You are designing the shell of a floating microphone cradle. The datum is its centre, with the front at 270 degrees.

Inside it, at 0 and 180 degrees, lie two plastic liners. They are 34.4 mm high, span 108 degrees each, and have an outer radius of 29.3 mm. They need to be located and held at both rims.

Elastic cords of 2.5 mm carry the shell from two rings that open to a radius of 42 mm. The cords leave the rings 13.7 mm above and below the datum, at a radius of 46 mm. They come in pairs, 15.5 degrees either side of 45, 135, 225 and 315 degrees, and each pair must loop over your part without slipping off. Every leg pulls 1.8 N all the time. A hand can push or pull 30 N along the axis, with no permanent bend. Keep 3 mm of free movement inside the rings. 200,000 a year.

A constant pull on slim hooks would make plastic creep, so the shell is 304 stainless strip, 0.76 mm thick. A progressive die cuts it and forms the hooks, a multi-slide wraps it, and the seam is welded at the rear.

The band is 35.2 mm high. Eight hooks, 4.4 mm wide, rise from its rims at the four cord angles. They reach a radius of 38.1 mm, 3.9 inside the rings, and curl back on themselves to trap the cord. At rest, 36 N mm on a root of 0.42 mm³ gives 85 MPa. I estimate 170 MPa at 30 N, against a yield of 215, which is to be tested.

Each hook stands on a flat 5 mm wide, so that its bends are straight. Notches 3 mm deep on both sides of it relieve the bend, and one of each pair takes a liner's lug. One more notch over each liner's middle keys it. The front has a shallow bulge with a 14 mm square window, and a dip in its upper rim.

The model, in CadQuery:

```python
"""Sleeve. One steel band, welded at the rear, with eight hooks on its rims."""

from math import cos, radians, sin, tan
import cadquery as cq

base_d = 100
sheet_t, sleeve_r, sleeve_h = 0.76, 29.8, 35.2
bulge_y, bulge_x, bulge_angle, bulge_radii, bulge_spread = 33.9, 11.6, 80, (3.3, 4), 32
flat_w, kink_angle, kink_r = 5, 6.5, 1.5  # a flat under each hook
window, window_r = 14, 1.5
dip_depth, dip_y, dip_r = 4.3, (-32.5, -25.4), 5
notch_w, notch_depth, notch_r, key_w, key_depth = 3.6, 3, 0.8, 5.6, 2.2
hook_w, hook_lean, hook_top, hook_knee, hook_out, hook_r = 4.4, 18.2, 29.7, 31.35, 37.7, 1.5
curl_r, curl_z, curl_tip = 1.65, 26, 0.8
flat_r = (sleeve_r - flat_w / 2 * sin(radians(kink_angle))) / cos(radians(kink_angle))


def polar(r, degrees, z=0):
    return cq.Vector(r * cos(radians(degrees)), r * sin(radians(degrees)), z)


def on_hook(angle, r, across, z=0):
    """A point by its distance out along a hook's radius and across it."""
    return polar(r, angle, z) + polar(across, angle + 90)


def rounded(points, radii):
    """A polyline with round corners, as (point, normal) pairs: its start, three for each arc, its end."""
    points = [cq.Vector(p) for p in points]
    ways = [(b - a).normalized() for a, b in zip(points, points[1:])]
    normals = [cq.Vector(0, 0, 1).cross(way) for way in ways]
    line = [(points[0], normals[0])]
    for i, r in enumerate(radii):
        before, after = ways[i], ways[i + 1]
        reach = r * tan(before.getAngle(after) / 2)
        start, end = points[i + 1] - before * reach, points[i + 1] + after * reach
        inward = r if before.cross(after).z > 0 else -r
        middle = (normals[i] + normals[i + 1]).normalized()
        line += [(start, normals[i]), (start + normals[i] * inward - middle * inward, middle), (end, normals[i + 1])]
    return line + [(points[-1], normals[-1])]


def strip(workplane, line):
    """The outline of the sheet along a line."""
    left = [(p + n * (sheet_t / 2)).toTuple()[:2] for p, n in line]
    right = [(p - n * (sheet_t / 2)).toTuple()[:2] for p, n in reversed(line)]
    outline = workplane.moveTo(*right[-1])
    for side in (left, right):
        outline = outline.lineTo(*side[0])
        for i in range(1, len(side) - 1, 3):
            outline = outline.lineTo(*side[i]).threePointArc(side[i + 1], side[i + 2])
        outline = outline.lineTo(*side[-1])
    return outline.close()


def band_line():
    """Half the sleeve's band, from the middle of the front to the seam at the rear."""
    apex = lambda start, end: polar(sleeve_r / cos(radians(end - start) / 2), (start + end) / 2)
    front, normal = cq.Vector(bulge_x, -bulge_y), polar(1, bulge_spread - 90)
    back = front + polar((sleeve_r - front.dot(normal)) / polar(1, bulge_angle).dot(normal), bulge_angle)
    kinks = lambda hook: [(on_hook(hook, flat_r, side * flat_w / 2), kink_r) for side in (-1, 1)]
    corners = [(front, bulge_radii[0]), (back, bulge_radii[1]), (apex(bulge_spread - 90, -45 - kink_angle), sleeve_r), *kinks(-45),
               (apex(kink_angle - 45, 45 - kink_angle), sleeve_r), *kinks(45), (apex(45 + kink_angle, 90), sleeve_r - 2.5)]
    return rounded([(0, -bulge_y), *[p for p, _ in corners], (0, sleeve_r)], [r for _, r in corners])


def hook_line():
    """A hook by (radius, height), from the foot of its notches to its tip."""
    line = rounded([(flat_r, sleeve_h / 2 - notch_depth), (flat_r, hook_lean), (hook_knee, hook_top), (hook_out, hook_top),
                    (hook_out, curl_z)], [hook_r] * 3)
    curl_end = cq.Vector(hook_out - 2 * curl_r, curl_z)
    return line + [(cq.Vector(hook_out - curl_r, curl_z - curl_r), cq.Vector(0, -1)),
                   (curl_end, cq.Vector(-1, 0)),
                   (curl_end + cq.Vector(0, curl_tip), cq.Vector(-1, 0))]


top = sleeve_h / 2
rim = cq.Workplane(origin=(sleeve_r, 0, top))

notches = (
    rim.pushPoints([(0, -(hook_w + notch_w) / 2), (0, (hook_w + notch_w) / 2)])
    .box(6, notch_w, 2 * notch_depth)
    .edges("|X").fillet(notch_r)
    .union(cq.Workplane(origin=(sleeve_r, 0, top)).box(6, hook_w + notch_w, 2))
)
hook = strip(cq.Workplane("XZ", origin=(0, hook_w / 2, 0)), hook_line()).extrude(hook_w)

sleeve = strip(cq.Workplane("XY"), band_line()).extrude(top)
for angle in (-45, 45):
    sleeve = sleeve.cut(notches.rotate((0, 0, 0), (0, 0, 1), angle))
    sleeve = sleeve.union(hook.rotate((0, 0, 0), (0, 0, 1), angle))
sleeve = sleeve.mirror("XY", union=True)

# the dip in the front rim
dip = (
    cq.Workplane("YZ")
    .polyline([(-base_d / 2, top - dip_depth), (dip_y[0], top - dip_depth), (dip_y[1], top), (-base_d / 2, top)])
    .close()
    .extrude(sleeve_r)
    .edges(cq.selectors.NearestToPointSelector((sleeve_r / 2, dip_y[0], top - dip_depth)))
    .fillet(dip_r)
)
# the notch that keys a liner
key = cq.Workplane(origin=(sleeve_r, 0, top)).box(6, key_w, 2 * key_depth).edges("|X").fillet(0.5)
sleeve = sleeve.cut(dip).cut(key).mirror("YZ", union=True)

opening = (
    cq.Workplane(origin=(0, -bulge_y, 0))
    .box(window, 2 * sheet_t, window)
    .edges("|Y").fillet(window_r)
)
result = sleeve.cut(opening)
```
